This is the rigid board on the front or back of a hand-sewn book; 200 are needed a year, half for each side. Below, x runs from the spine edge and y from mid-height.
- It covers pages that end at x = 236 and y = ±122, with at least 2 mm to spare.
- Eight 1.5 mm cords arrive at the inner corner of the spine edge, at y = ±5, ±48.5, ±58.5 and ±102. Together they carry a 40 N pull away from the spine.
- Each cord passes out through an eyelet at x = 10 and in through one at x = 25. Barrels are 4 mm across and 4 mm long, of which 1.5 mm is rolled over inside, 0.3 mm high.
- Each cord ends in a knot 8 x 4.5 x 3 mm, at x = 17.25 to 25.25. A wire foot beside it reaches x = 28.3.
- Cord loops of 1.5 mm tie down a 1.5 mm wire at x = 64, y = ±26.75 and ±80.25, with the same knots inside.
- Nothing may touch the first page.
- Thickness is at most 7 mm. Rooms vary from dry to damp.

The knots set the depth. A 3 mm knot under a 0.3 mm rolled eyelet needs a 3.5 mm recess to stay below the page, and the eyelet needs 2.5 mm of wood to grip, so the board is 6 mm thick.

I rout it from edge-glued cherry, 240 x 250 mm, which leaves 4 mm beyond the pages at the fore edge and 3 mm at head and tail. Each cord enters by a 1.8 mm tunnel, drilled at 45 degrees from the inner corner, so the spine edge stays whole. The tunnel meets a channel that starts at x = 4.5. The bridge left between them has a section of 1.9 mm²; at 5 N a cord it sees 5 / 3.8 = 1.3 MPa. The grain runs along the spine, so the fibres cross the pull.

Eyelet holes are 4.2 mm, and tie holes 1.7 mm, set 1.6 mm either side of the wire's centre. Recesses have round ends and one depth. The pattern is symmetric about mid-height, so one part serves both sides. Both faces are varnished against damp.

The part in FreeCAD (millimetres):

```python
"""Cover. Symmetric from head to tail: turned over, the front cover is the back cover."""

from math import radians, sin, tan
import FreeCAD as App
import Part
from FreeCAD import Vector

HEIGHT, WIDTH, THICK = 250, 240, 6  # the blank is edge-glued from two matched boards
EDGE_R = 1
NEAR, FAR, CROWN = 10, 25, 64  # eyelets and tie, from the spine edge
EYELET_HOLE, TIE_HOLE = 4.2, 1.7
TUNNEL_D, TUNNEL_ANGLE, TUNNEL_DEPTH = 1.8, 45, 5  # leads each cord in at the inner corner of the spine edge
DRILL_POINT = 118
RECESS = 3.5  # depth of all recesses in the inner face: a knot lies below the paper
CHANNEL_W, CHANNEL_START = 4, 4.5  # takes the cord from the tunnel to the near eyelet
RECESS_W, KNOT_RECESS, KNOT_SHIFT = 7, 14, 2  # width, length, and offset from the far eyelet toward the spine
BOWS, SPAN, BOW_GAP = 4, 43.5, 10
TIE_R = 1.6  # from the crown to each hole of its tie
BOW_Y = [(i - (BOWS - 1) / 2) * (SPAN + BOW_GAP) for i in range(BOWS)]
ROWS = [y + side * SPAN / 2 for y in BOW_Y for side in (-1, 1)]
EYELETS = [(x, y) for x in (NEAR, FAR) for y in ROWS]
KNOTS = [(FAR - KNOT_SHIFT, y) for y in ROWS] + [(CROWN, y) for y in BOW_Y]
TUNNEL_X = TUNNEL_D / 2 / sin(radians(TUNNEL_ANGLE))  # its mouth reaches halfway round the rounded corner, so the flat of the spine edge is unbroken
TUNNELS = [(TUNNEL_X, y) for y in ROWS]


def slot(x, y, length, width):
    r = width / 2
    s = length / 2 - r
    outline = [
        Part.LineSegment(Vector(x - s, y - r, 0), Vector(x + s, y - r, 0)),
        Part.Arc(Vector(x + s, y - r, 0), Vector(x + s + r, y, 0), Vector(x + s, y + r, 0)),
        Part.LineSegment(Vector(x + s, y + r, 0), Vector(x - s, y + r, 0)),
        Part.Arc(Vector(x - s, y + r, 0), Vector(x - s - r, y, 0), Vector(x - s, y - r, 0)),
    ]
    wire = Part.Wire([edge.toShape() for edge in outline])
    return Part.Face(wire).extrude(Vector(0, 0, RECESS))


cover = Part.makeBox(WIDTH, HEIGHT, THICK, Vector(0, -HEIGHT / 2, 0))
cover = cover.makeFillet(EDGE_R, cover.Edges)
cover = cover.cut([
    slot((CHANNEL_START + CHANNEL_W / 2 + NEAR) / 2, y, NEAR - CHANNEL_START + CHANNEL_W / 2, CHANNEL_W)
    for y in ROWS
])
cover = cover.cut([Part.makeCylinder(RECESS_W / 2, RECESS, Vector(NEAR, y, 0)) for y in ROWS])
cover = cover.cut([slot(x, y, KNOT_RECESS, RECESS_W) for x, y in KNOTS])
cover = cover.cut([Part.makeCylinder(EYELET_HOLE / 2, THICK, Vector(x, y, 0)) for x, y in EYELETS])
cover = cover.cut([
    Part.makeCylinder(TIE_HOLE / 2, THICK, Vector(CROWN + side * TIE_R, y, 0))
    for side in (-1, 1) for y in BOW_Y
])

point = TUNNEL_D / 2 / tan(radians(DRILL_POINT / 2))
drill = Part.makeCylinder(TUNNEL_D / 2, 2 * TUNNEL_DEPTH, Vector(0, 0, -TUNNEL_DEPTH))
drill = drill.fuse(Part.makeCone(TUNNEL_D / 2, 0, point, Vector(0, 0, TUNNEL_DEPTH)))
drill = drill.rotated(Vector(0, 0, 0), Vector(0, 1, 0), 90 - TUNNEL_ANGLE)
for x, y in TUNNELS:
    cover = cover.cut(drill.translated(Vector(x, y, 0)))

result = cover.removeSplitter()
Part.show(result)
```
